A hasp flap on a box's lid is fast on a 2 mm brass pin and turns with it; the pin is held by one of these eyes on each side of the flap, 4,000 a year. The pin's axis lies 2.7 mm in front of a wooden wall 12 mm thick, which has a 2.5 mm hole behind each eye and, on its inside, a 90 degree countersink round the hole, 7.5 mm across at the surface, and an upright groove 1.5 mm deep, 3.2 mm wide and 13.7 mm long; along the pin there is 2.7 mm between the flap and an end knob. The eyes must hold the flap at any angle against its weight, 0.6 N mm, yet let a finger turn it with 5 N at 34 mm, and each bears 10 N downwards when the box is lifted by its lid; no fixing may show in front or stand out inside.

A split pin needs no screw: a ring in front, two legs through the wall, and tails spread inside. It is bent from soft C260 flat wire, 2 x 1 mm, with rounded edges. The 2 mm width leaves 0.7 mm of the room along the pin.

The ring is wrapped to a 1.92 mm bore, so the 2 mm pin springs it open and is pinched. The estimate for a pair is 70 N mm, or 2 N at the fingertip. This is to be tested, as the grip will vary and wear.

The legs measure about 2.57 mm across their rounded corners, so the 2.5 mm hole squeezes them together. Each tail has 4 mm of straight wire and lies on the groove's floor, 0.5 mm below the surface. Bends have an inside radius of 1 mm, one thickness.

The 10 N acts 2.7 mm in front of the wall. Two legs, each 2 x 1 mm with edges rounded to 0.4 mm, then see 27/0.57 = 47 MPa, which soft brass bears.

The part in OpenSCAD (millimetres):

```openscad
// Pin eye.

$fn = 96;

WALL = 12;
PIN_OUT = 2.7;
PIN_BORE = 1.92; // the eye is wrapped on a mandrel smaller than the pin, which springs it open
EYE_W = 2;
EYE_T = 1;
EYE_FLANK = 22;
WIRE_EDGE_R = 0.4;
LEG_GAP = 0.1;
CLINCH = 4;
GROOVE_DEPTH = 1.5;
eps = 0.01;

// On the wire's centre line: the radii of ring and bends, and the lengths of a flank and a leg.
function split_pin_path(t, bore, angle, out) =
    let (
        ring = (bore + t) / 2,
        bend = 1.5 * t,
        flank = ((ring + bend) * cos(angle) - bend - (t + LEG_GAP) / 2) / sin(angle),
        leg = out + WALL - GROOVE_DEPTH - t - (ring + bend) * sin(angle) - flank * cos(angle)
    )
    [ring, bend, flank, leg];

module wire(w, t) {
    offset(r = WIRE_EDGE_R)
        offset(delta = -WIRE_EDGE_R)
            square([t, w], center = true);
}

// Wire bent about z, from a start angle on.
module arc(w, t, r, start, angle) {
    rotate([0, 0, start])
        rotate_extrude(angle = angle)
            translate([r, 0])
                wire(w, t);
}

// Wire along x, lapping into the bends at its ends.
module straight(w, t, length, lap = eps) {
    translate([-eps, 0, 0])
        rotate([90, 0, 90])
            linear_extrude(height = length + eps + lap)
                wire(w, t);
}

// A ring about x, whose flanks close at an angle onto two legs along y.
module split_pin(w, t, bore, angle, out) {
    path = split_pin_path(t, bore, angle, out);
    ring = path[0];
    bend = path[1];
    flank = path[2];
    leg = path[3];

    rotate([90, 0, 90])
        union() {
            arc(w, t, ring, 90 - angle, 180 + 2 * angle);
            for (side = [0, 1])
                mirror([0, side, 0])
                    translate([ring * sin(angle), ring * cos(angle), 0])
                        rotate([0, 0, -angle]) {
                            straight(w, t, flank);
                            translate([flank, bend, 0]) {
                                arc(w, t, bend, -90, angle);
                                rotate([0, 0, angle]) {
                                    translate([0, -bend, 0])
                                        straight(w, t, leg);
                                    translate([leg, 0, 0]) {
                                        arc(w, t, bend, -90, 90);
                                        translate([bend, 0, 0])
                                            rotate([0, 0, 90])
                                                straight(w, t, CLINCH, lap = 0);
                                    }
                                }
                            }
                        }
        }
}

split_pin(EYE_W, EYE_T, PIN_BORE, EYE_FLANK, PIN_OUT);
```
